- Takes an M8 screw that holds a steel bracket to an aluminium beam, from inside a closed slot.
- Datum: centre of the beam's 9 mm screw hole, at the beam's face; x runs away from the beam's near end.
- Slot: behind a 3 mm wall, 17 mm wide and 9.6 mm deep. It is open only at the beam's end, 22 mm from the hole.
- The beam also has a countersunk 3.4 mm hole at x 12.
- The bracket's flange, 5 mm thick, lies flat on the face and covers both holes.
- The M8 screw is 16 mm long.
- The nut must be in line with its hole before the bracket goes on, and can't be reached afterwards.
- Pull up to 3 kN, with shaking.
- 2,400 a year.

A nut lost in a closed slot can't be fished back, so this one is screwed fast before the bracket covers it. An M3 thread at 12 mm takes a countersunk screw through the beam's small hole, and its head stays flush under the flange.

The body is a 16 × 8 mm steel bar, sawn to 30 mm, drilled and tapped. That is cheap for 2,400 a year and needs no tool.

At 16 mm wide it can't turn in the 17 mm slot while the screw is tightened. At 8 mm thick it slides freely in 9.6 mm, and the screw's last 8 mm fills the whole thread.

It runs from 10 mm before the M8 hole to 20 mm past it, which leaves metal round both threads. A pull of 3 kN presses the beam's wall with less than 10 MPa.

The part in CadQuery (millimetres):

```python
"""Bracket nut. z = 0 is the beam's face, and x runs from the bracket's screw away from the beam's end."""

import cadquery as cq

SLOT_LIP = 3
SLOT_NUT = (20, 16, 8)
BRACKET_NUT_FROM, BRACKET_NUT_L, KEEPER_PITCH = -10, 30, 12  # in the hidden slot a countersunk screw under the bracket's flange keeps each nut at its hole

result = (
    cq.Workplane("XY", origin=(BRACKET_NUT_FROM + BRACKET_NUT_L / 2, 0, -SLOT_LIP - SLOT_NUT[2] / 2))
    .box(BRACKET_NUT_L, *SLOT_NUT[1:])
    .edges("|X")
    .fillet(0.5)
    .faces(">Z")
    .workplane(origin=(0, 0, 0))
    .hole(8)
    .faces(">Z")
    .workplane(origin=(KEEPER_PITCH, 0, 0))
    .hole(3)
)
```
